The piston drive of an eight-channel pipette needs a support for its motor, on top of two guide posts.

Origin: the motor's screw axis, at the posts' upper ends (z = 0).

- Posts: 7.97 mm in diameter, at x = 0, y = ±30, each with an M4 thread in its end.
- Motor: NEMA 17, standing above with its lead screw pointing down. Flange 42.3 mm square, pilot 22 mm, four M3 threads 4.5 mm deep on a 31 mm square.
- A piston bar rises on the posts until its flat top stops against this part at z = 0. It covers x = -27 to 11 and y = ±38.
- An inductive sensor, M5 x 0.5 and 40 mm long, must detect the bar there without being struck. It senses at up to 1 mm.
- A wall stands at y = 39, and carried plates pass at x = 32.
- The screw pushes or pulls with up to 80 N. Flexing here shifts the pistons.
- Build rate: 200 a year.

Everything here is at right angles to one axis, so a flat plate does the job: 6 mm aluminium, 50 x 76 mm, laser-cut, then drilled and tapped in a jig.

The thickness is for stiffness. Taken as a beam over the 60 mm between the posts, and only 50 - 22.5 = 27.5 mm wide beside the pilot hole, it bends F L³/48EI = 0.01 mm under 80 N. A 3 mm sheet would bend eight times as far.

The underside is also the bar's upper stop, so nothing may stand out from it. The four motor screws are therefore countersunk from below. The sensor screws into its own thread and can be set just short of the surface.

That thread is at x = -21, y = -27, over solid bar and beside the motor, so its lock nut can be reached from above. The plate extends to x = -28 to hold it. The post screws, at y = ±30, also lie clear of the motor's flange.

The model, in FreeCAD:

```python
"""Motor shelf. Here the motor's screw axis is at x = 16, y = 0, and the posts' upper ends are at z = 133."""

import FreeCAD as App
import Part
from FreeCAD import Vector

MOTOR_HOLES = (-15.5, 15.5)
BAR_Z = 82
BAR_H = 26
SHELF_T = 6
STROKE = 25
DRIVE_U = 16
GUIDE_V = (-30, 30)
PISTON_SENSOR = (-5, -27)
SHELF_Z = BAR_Z + BAR_H + STROKE
CLEARANCE = {3: 3.4, 4: 4.5}


def hole(x, y, d):
    return Part.makeCylinder(d / 2, SHELF_T, Vector(x, y, SHELF_Z))


def sink(x, y, d):
    return Part.makeCone(d / 2, 0, d / 2, Vector(x, y, SHELF_Z))


shelf = Part.makeBox(50, 76, SHELF_T, Vector(-12, -38, SHELF_Z))
shelf = shelf.makeFillet(3, [e for e in shelf.Edges if e.BoundBox.ZLength > SHELF_T / 2])

cuts = [hole(DRIVE_U, 0, 22.5), hole(*PISTON_SENSOR, 5)]

# Post screw
for y in GUIDE_V:
    cuts.append(hole(DRIVE_U, y, CLEARANCE[4]))

# Piston motor screw
for u in MOTOR_HOLES:
    for y in MOTOR_HOLES:
        cuts.append(hole(DRIVE_U + u, y, CLEARANCE[3]))
        cuts.append(sink(DRIVE_U + u, y, 2.3 * 3))

for tool in cuts:
    shelf = shelf.cut(tool)

result = shelf
Part.show(result)
```
